- Outer skin for the right side of a greenhouse robot; it must come off sideways without lifting the top plate.
- Datum: centre plane (x), rear face (y), floor (z).
- Side frame: outer face x = 207, with M4 threads at y = 148, 278, 408 and 538, z = 38.5. Its top flange turns inward at z = 176.5 from y = 108 to 580, and takes the M6 screws named below.
- Neighbouring covers end at y = 104 and start again at y = 743.
- Top plate: underside z = 179, on 1 mm shims. Its foam seal needs a surface from x = 173 to 196. M6 screws pass down at x = 185, y = 200, 400 and 530.
- Nuts 7.9 mm across hang 2 mm below the plate at x = 182, y = 610 and 652.
- A scanner looks out below z = 86, ahead of a slant from (y 552, z 31) to (y 612, z 86). The side frame's edge bounds this view, with a 40 mm radius in the upper corner. The bottom edge is at z = 31.
- Splashes, sun. 50 a year.

One flat blank with one bend does the job: 1.5 mm 5052-H32, laser-cut, bent and powder-coated. It bends without cracking and resists the damp.

The side lies flat on the frame. Its rim turns inward at z = 178 and runs to x = 172, so the foam seal has metal under its full width. The bend also stiffens the long top edge.

The cover runs from y = 104.6 to 742.4, leaving 0.6 mm seams at both ends. Its lower front follows the slant, with a 40 mm radius at the knee, and so stays out of the scanner's view.

The rim has 7.5 mm holes for the M6 screws, which pass through several sheets. Round the two hanging nuts it is cut open toward the inside, 10 mm wide; there only the outer 9 mm of the seal lie on metal. With the screws out, the cover slides sideways past the nuts while the top plate stays on.

CAD program (build123d, mm):

```python
"""Right side cover."""

import functools
from build123d import *

HALF_WIDTH = 210
BASE_Z, BASE_T = 27, 4
FLOOR = BASE_Z + BASE_T
COVER_TOP, SKIN_T, CAP_T = 178, 1.5, 4
CAP_Z = COVER_TOP - CAP_T
REAR_SEAM, FRONT_SEAM, SEAM = 104, 743, 0.6
STRIP_T, STRIP_TOP = 1.5, 46
STRIP_SCREWS = [(148 + 130 * n, (FLOOR + STRIP_TOP) / 2) for n in range(4)]
COVER_X = HALF_WIDTH - STRIP_T
RIM_X = 172
SLOT_TOP, SLANT_FOOT, SLANT_KNEE, KNEE_R = 86, 552, 612, 40
FRAME_X = COVER_X - SKIN_T
FRAME_TOP = COVER_TOP - SKIN_T
PROFILE = 30
DECK_X = 200
RAIL_X = DECK_X - PROFILE / 2
RAIL_SCREW_Y = (92, 200, 400, 530)
STOP_X = 162
STOP_Y = 628
STOP_HOLES = [(x, y) for x in (-20, 20) for y in (-18, 24)]
CLEAR = {3: 3.4, 4: 4.5, 5: 5.5, 6: 6.6}
WIDE = {4: 5, 6: 7.5}  # for screws through several sheets
UP = (0, 0, 1)
FORE = (0, 1, 0)
CUT = Mode.SUBTRACT


def outline(*corners):
    """A closed sketch through corners (u, v), or (u, v, radius) where one is rounded."""
    with BuildSketch() as shape:
        Polygon(*[corner[:2] for corner in corners], align=None)
        for u, v, radius in (corner for corner in corners if len(corner) == 3):
            fillet(shape.vertices().sort_by_distance((u, v, 0))[0], radius)
    return shape.sketch


def window(u0, u1, v0, v1, radius):
    return outline((u0, v0, radius), (u1, v0, radius), (u1, v1, radius), (u0, v1, radius))


def folded(t, *path):
    """Section of a sheet that lies to the left of path. Bends have an inner radius of t, or their third number."""
    points = [Vector(*p[:2]) for p in path]
    lefts = [Vector(a.Y - b.Y, b.X - a.X).normalized() for a, b in zip(points, points[1:])]
    near, far = [], []
    for p, given, before, after in zip(points, path, [lefts[0], *lefts], [*lefts, lefts[-1]]):
        q = p + (before + after) * (t / (1 + before.dot(after)))
        inner, turn = given[2] if len(given) == 3 else t, before.cross(after).Z
        radii = [(), ()] if abs(turn) < 1e-9 else [(inner + t,), (inner,)] if turn > 0 else [(inner,), (inner + t,)]
        near.append((p.X, p.Y, *radii[0]))
        far.append((q.X, q.Y, *radii[1]))
    return outline(*near, *reversed(far))


def across(axis, at):
    """The sketch plane square to an axis: (y, z) on x, (x, z) on y, (x, y) on z."""
    return {"x": Plane.YZ.offset(at), "y": Plane.XZ.offset(-at), "z": Plane.XY.offset(at)}[axis]


def prism(axis, sketch, start, end, mode=Mode.ADD):
    """Extrudes a sketch along an axis."""
    way = {"x": (1, 0, 0), "y": FORE, "z": UP}[axis]
    extrude(across(axis, min(start, end)) * sketch, amount=abs(end - start), dir=way, mode=mode)


def rounds(axis, d, places, start, end, mode=Mode.ADD):
    """Round bosses along an axis."""
    with BuildSketch() as circles:
        with Locations(*places):
            Circle(d / 2)
    prism(axis, circles.sketch, start, end, mode)


def holes(axis, d, places, start, end):
    rounds(axis, d, places, start, end, CUT)


def moved(places, by):
    return [(x + by[0], y + by[1]) for x, y in places]


RAIL_SCREWS = [(RAIL_X, y) for y in RAIL_SCREW_Y]
STOP_FEET = moved(STOP_HOLES, (STOP_X, STOP_Y))
OUTER_STOP_FEET = [(x, y) for x, y in STOP_FEET if x > RIM_X]


def side_outline(rear, front, top):
    """Side of the body, with the slant and the slot for the scanner."""
    return outline((rear, FLOOR), (SLANT_FOOT, FLOOR), (SLANT_KNEE, SLOT_TOP, KNEE_R), (front, SLOT_TOP), (front, top), (rear, top))


@functools.cache
def make_right_side_cover():
    start, end, root = REAR_SEAM + SEAM, FRONT_SEAM - SEAM, CAP_Z - 10
    with BuildPart() as cover:
        prism("x", side_outline(start, end, root), FRAME_X, COVER_X)
        prism("y", folded(SKIN_T, (COVER_X, root), (COVER_X, COVER_TOP), (RIM_X, COVER_TOP)), start, end)
        holes("x", CLEAR[4], STRIP_SCREWS, FRAME_X, COVER_X)
        holes("z", WIDE[6], RAIL_SCREWS[1:], FRAME_TOP, COVER_TOP)
        for x, y in OUTER_STOP_FEET:  # open round the nuts that hang below the top plate, so that the cover slides out under the top plate
            prism("z", window(RIM_X - 10, x + 5, y - 5, y + 5, 4), FRAME_TOP, COVER_TOP, CUT)
    return cover.part


result = make_right_side_cover()
```
